A 21 kg battery pack, 220 mm wide, slides into a tug's bay from the side, and this part keeps it down and in. The deck is the datum. The pack's top lies 193 mm above it. The bay's steel side walls are 70 mm high and 228 mm apart over their outer faces. A locking plunger with a 26 mm long M16 thread works down into a pocket in the pack's top, 12 mm from the end nearest the door. It screws into a steel boss, 26 mm in diameter and 21 mm high, that is welded on top. Beyond that end there are 43 mm to the door's skin, and 160 mm of width between the door's two runners. Shocks reach 3 g. Make 200 a year.

The pack must pass under something that is joined to the bay on both sides, so the shape is an arch. I laser cut it from 5 mm S235 and fold it. The legs stand 228 mm apart inside, outside the bay's walls, and overlap them by 35 mm for the weld. The arch clears the pack's top by 1 mm.

Sideways, the pack pulls on the plunger with 21 × 29.4 = 618 N. Each 32 mm wide leg takes half, 126 mm above its weld: 309 × 126 / 853 = 46 MPa.

A person pushing in a heavy pack won't aim within 1 mm, so the edge toward the door has a lip bent up by 30 degrees. It is 140 mm wide, to pass between the runners, and reaches 34 mm beyond the pack's end. The 17 mm hole clears the plunger's thread. The 5 mm sheet and the boss together match its 26 mm length.

CAD program (OpenSCAD, mm):

```openscad
// Battery bridge, drawn upside down: z points down and y to the door. The origin lies on the plunger's axis, on the arch's upper face, 199 mm above the deck.

$fn = 96;

PLATE = 8;
DECK_Z = 182;
DECK_TOP = DECK_Z + PLATE;
BATTERY = [220, 400, 180];
BAY_T = 3;
BAY_HALF = 114;
RUNNER = [30, 410, 10];
BATTERY_Z = DECK_TOP + BAY_T + RUNNER[2];
HOOP_T = 5;
HOOP_TOP = BATTERY_Z + BATTERY[2] + 6;
HOOP_LIP = [140, 24];  // the bridge's lead-in
HOOP_FLARE = 30;
BOTH = [-1, 1];

root = BAY_HALF - HOOP_T;
lip = HOOP_LIP[0] / 2;
eps = 0.01;

function arc(r, angles, hinge) = [for (a = angles) [r * sin(a), hinge - r * cos(a)]];

// A bend toward +z on the edge y = 0, and a plain leg of that flat length beyond it.
// The section starts one thickness inside the sheet.
module flange(width, length, t, r, angle = 90, corner = 0) {
    hinge = t + r;
    steps = ceil($fn * angle / 360);
    angles = [for (i = [0 : steps]) angle * i / steps];
    outer = arc(hinge, angles, hinge);
    inner = arc(r, angles, hinge);
    along = length * [cos(angle), sin(angle)];

    difference() {
        rotate([90, 0, 90])
            linear_extrude(width, center = true)
                polygon(concat(
                    [[-t, 0]],
                    outer,
                    [outer[steps] + along, inner[steps] + along],
                    [for (i = [steps : -1 : 0]) inner[i]],
                    [[-t, t]]
                ));

        // rounded tips
        if (corner > 0)
            translate([0, 0, hinge])
                rotate([angle, 0, 0])
                    translate([0, 0, -hinge - eps])
                        linear_extrude(t + 2 * eps)
                            for (s = [0, 1])
                                mirror([s, 0])
                                    translate([width / 2 - corner, length - corner])
                                        difference() {
                                            square(corner + eps);
                                            circle(corner);
                                        }
    }
}

difference() {
    union() {
        linear_extrude(HOOP_T)
            offset(r = -2) offset(delta = 2)
                polygon([
                    [root, -16], [root, 16], [lip, 16], [lip, 20],
                    [-lip, 20], [-lip, 16], [-root, 16], [-root, -16]
                ]);

        translate([0, 20, HOOP_T])
            mirror([0, 0, 1])
                flange(HOOP_LIP[0], HOOP_LIP[1], HOOP_T, HOOP_T, HOOP_FLARE, corner = 5);

        for (s = BOTH)
            translate([s * root, 0, 0])
                rotate([0, 0, -90 * s])
                    flange(32, HOOP_TOP - DECK_TOP - 45, HOOP_T, HOOP_T);
    }

    translate([0, 0, -eps])
        cylinder(d = 17, h = HOOP_T + 2 * eps);
}
```
